Under a mill's magnet lies a loose tray that catches nails and bolts. It needs a support at each end, standing on the sloping roof of the housing: two per mill, 40 a year.

Datum is the roof's knee, 280 mm out from the shaft's mid-plane. From there the roof falls straight to a point 436 mm out and 120 mm lower; its bend ends about 7 mm past the knee. The tray's flat underside runs from 204 mm out, 75 mm above the knee, to 420 mm out, 27 mm below it.

Along the shaft, the roof ends 770 mm from the middle. A removable cover takes up the first 700 mm, and must lift off freely. The tray reaches beyond both. Its inner lip, from 160 to 204 mm out, lies on the flange of the chute above the housing, and holes in the lip drop over the heads of seven M10 screws, 180 mm out. They keep the tray from sliding down its slope.

Tray and iron weigh about 20 kg, and somebody may lean on them with 300 N. The tray is lifted off by hand at every clearing.

Two slopes that don't match have to be joined: the roof falls at 38 degrees, the tray at 25. A single upright plate cut to both angles does that without a fold or a machined face.

I cut it from 10 mm S235 and set it at the very end of the roof, from 760 to 770 mm, which leaves 60 mm to the cover. It runs from 290 to 410 mm out. That starts it just past the roof's bend, so its foot lies flat for welding, and it reaches 120 mm under the tray, of which about 96 mm, between the rounded corners, carry it. The height grows from 42 mm at the back to 78 mm at the front.

Load hardly matters: even 500 N on the 96 mm of one rest is 0.5 MPa. The 10 mm edge gives the loose tray a broad line to lie on, and both upper corners are rounded at 12 mm. The rests don't stop the tray from sliding: at 25 degrees friction alone won't hold it, so its lip must be hooked over the screw heads each time it's put back.

The part in FreeCAD (millimetres):

```python
"""Tray rest. It stands on the roof's slope, under an end of the tray.

X is measured from the shaft's mid-plane, negative outward; Y is the height above the underside of the mill's base;
Z is the plate's thickness. The roof's knee lies at (-280, 1775). The roof's lower end meets a door frame, which
leans inward from the top of the base's channels.
"""

import FreeCAD as App
import Part
from FreeCAD import Vector
from math import cos, radians, sin

BASE_Y = 670  # backs of the channels
CHANNEL_H = 254
PLATE_T = 10
LEAN = 9.5  # of the door frames
ROOF_Z, ROOF_Y, EAVE_Z = 1775, 280, 1655
THROAT_Y = 150
INLET_Z = 1845
INLET_Y = 200
CHUTE_T = 5
CHUTE_Z = INLET_Z + CHUTE_T
TRAY_LIP_Y = -160
TRAY_FOLD = (-420, 1748)
TRAY_RIM = (-434, 1800)
TRAY_REST_Y = (-410, -290)


def sind(a):
    return sin(radians(a))


def cosd(a):
    return cos(radians(a))


def on_line(a, b, u):
    """The point at u of the line through two points."""
    return u, a[1] + (u - a[0]) * (b[1] - a[1]) / (b[0] - a[0])


def on_frame(s, n=0):
    """(y, z) at s up the front door frame and n out from its inner face."""
    return -BASE_Y + s * sind(LEAN) - n * cosd(LEAN), CHANNEL_H + s * cosd(LEAN) + n * sind(LEAN)


def frame_s(z):
    return (z - CHANNEL_H) / cosd(LEAN)


def frame_y(z):
    return -on_frame(frame_s(z))[0]


ROOF_PATH = [(-THROAT_Y - PLATE_T, ROOF_Z), (-ROOF_Y, ROOF_Z), (-frame_y(EAVE_Z), EAVE_Z)]
TRAY_PATH = [TRAY_RIM, TRAY_FOLD, (-INLET_Y - 4, CHUTE_Z), (TRAY_LIP_Y, CHUTE_Z)]  # underside

bottom = [Vector(*on_line(*ROOF_PATH[1:], y), 0) for y in TRAY_REST_Y]
top = [Vector(*on_line(*TRAY_PATH[1:3], y), 0) for y in reversed(TRAY_REST_Y)]
outline = Part.makePolygon(bottom + top + bottom[:1])
rest = Part.Face(outline).extrude(Vector(0, 0, PLATE_T))

# rounded corners under the tray
middles = [p + Vector(0, 0, PLATE_T / 2) for p in top]
corners = [e for e in rest.Edges if any(e.CenterOfMass.distanceToPoint(m) < 0.001 for m in middles)]
rest = rest.makeFillet(12, corners)

result = rest
Part.show(result)
```
